- On top of a lifting slide, this piece carries two long arms that hang down on either side of a beam and hold a tool between their lower ends.
- Datum: its centre, on the slide's flat platform. The platform is 9 thick and has four 5.5 mm through holes at (±12, ±25), reached from below.
- The arms hang at the ±Y ends. Each has a seat 40 wide and 10 high; the two seats face each other 178 apart. Each arm brings two M4 screws at x ±10, 5 above the platform.
- An upright micrometer thimble, 16 across, stands at (50, 0). It rises and sinks as it is turned; its knurl, where fingers hold it, never comes lower than 15.5 above the platform.
- Load: 25 N hanging in all, plus a 5 N touch along Y, 540 below.
- Dry, above a water bath. Make 2 a year.

The arms magnify any error here over half a metre, so the bar needs square ends and a broad seat. It is milled from 10 mm 6061-T6 plate and anodised.

The ends are 40 wide, 10 high and 178 apart, so they fill the arms' seats. The seats then keep the arms upright, and the screws clamp them and carry their weight. Each end has two M4 threads, 9 deep.

The middle widens to a 66 mm disc on the platform, blended into the bar with 15 mm radii. Its edge is at x 33 and the thimble begins at x 42, so the two stay 9 mm apart. That is too narrow for a finger, but the knurl stays at least 5.5 mm above the bar's top, and fingers reach it over the bar. The four M5 threads go right through, and the screws come from below, which leaves the top clear.

Bending is small. The touch gives 5 × 540 = 2,700 N·mm, half to each side. The hanging load puts 12.5 N on each end, in the middle of the arm at y 93, which is 68 outside the M5 screws: 12.5 × 68 = 850 N·mm more. Over 40 × 10²/6 = 667 mm³ the 1,350 + 850 = 2,200 N·mm make 3.3 MPa.

The part in FreeCAD (millimetres):

```python
"""Crossbar."""

import math
import FreeCAD as App
import Part
from FreeCAD import Vector

PITCH = {2.5: 0.45, 3: 0.5, 4: 0.7, 5: 0.8, 6: 1.0, 8: 1.25}
TAP_DRILL = {2.5: 2.05, 3: 2.5, 4: 3.3, 5: 4.2, 6: 5.0, 8: 6.8}
DRILL_POINT = 140
Y = Vector(0, 1, 0)
Z = Vector(0, 0, 1)
BLEND_R = 15
YOKE_OUT = 98
YOKE_T = 10
STEM_W = 40
YOKE_SCREWS = 20
YOKE_REBATE = 1
YOKE_IN = YOKE_OUT - YOKE_T
CROSSBAR_T, CROSSBAR_HOLES, CROSSBAR_DISC = 10, (24, 50), 66


def tapped(m, at, into, depth, blind=False):
    return m, at, into, depth, blind


def pilot(m, depth, blind):
    """Diameter and full depth of the first drill of a hole."""
    return TAP_DRILL[m], depth + 2 * PITCH[m] * blind


def cut_holes(part, holes):
    """Cuts a list of holes into the part that is being built."""
    for m, at, into, h_depth, blind in holes:
        d, depth = pilot(m, h_depth, blind)
        for x, y, z in at:
            mouth = Vector(x, y, z)
            part = part.cut(Part.makeCylinder(d / 2, depth, mouth, into))
            part = part.cut(Part.makeCylinder(m / 2, h_depth, mouth, into))
            if blind:
                point = d / 2 / math.tan(math.radians(DRILL_POINT / 2))
                part = part.cut(Part.makeCone(d / 2, 0, point, mouth + into * depth, into))
    return part


def corners(a, b):
    """The four corners of a centred rectangle."""
    return [(i * a / 2, j * b / 2) for i in (-1, 1) for j in (-1, 1)]


def pair(a):
    return (-a / 2, a / 2)


CROSSBAR_HALF = YOKE_IN + YOKE_REBATE
CROSSBAR_PLATE_HOLES = [
    tapped(5, [(x, y, CROSSBAR_T) for x, y in corners(*CROSSBAR_HOLES)], -Z, CROSSBAR_T),
    *[tapped(4, [(x, s * CROSSBAR_HALF, CROSSBAR_T / 2) for x in pair(YOKE_SCREWS)], Y * -s, 9, blind=True) for s in (-1, 1)],
]

# Blend between stem and disc: centre, ends and middle of the arc
stem_x = STEM_W / 2
disc_r = CROSSBAR_DISC / 2
blend_x = stem_x + BLEND_R
blend_y = math.sqrt((disc_r + BLEND_R) ** 2 - blend_x ** 2)
half_angle = math.atan2(blend_y, blend_x) / 2
mid_x = blend_x - BLEND_R * math.cos(half_angle)
mid_y = blend_y - BLEND_R * math.sin(half_angle)
disc_x = blend_x * disc_r / (disc_r + BLEND_R)
disc_y = blend_y * disc_r / (disc_r + BLEND_R)

# Right side and far end of the outline; the rest is the same turned by 180 degrees
side = [
    Part.LineSegment(Vector(stem_x, -CROSSBAR_HALF, 0), Vector(stem_x, -blend_y, 0)).toShape(),
    Part.Arc(Vector(stem_x, -blend_y, 0), Vector(mid_x, -mid_y, 0), Vector(disc_x, -disc_y, 0)).toShape(),
    Part.Arc(Vector(disc_x, -disc_y, 0), Vector(disc_r, 0, 0), Vector(disc_x, disc_y, 0)).toShape(),
    Part.Arc(Vector(disc_x, disc_y, 0), Vector(mid_x, mid_y, 0), Vector(stem_x, blend_y, 0)).toShape(),
    Part.LineSegment(Vector(stem_x, blend_y, 0), Vector(stem_x, CROSSBAR_HALF, 0)).toShape(),
    Part.LineSegment(Vector(stem_x, CROSSBAR_HALF, 0), Vector(-stem_x, CROSSBAR_HALF, 0)).toShape(),
]
outline = Part.Wire(side + [e.rotated(Vector(0, 0, 0), Z, 180) for e in side])

p = Part.Face(outline).extrude(Z * CROSSBAR_T)
p = cut_holes(p, CROSSBAR_PLATE_HOLES)

result = p.removeSplitter()
Part.show(result)
```
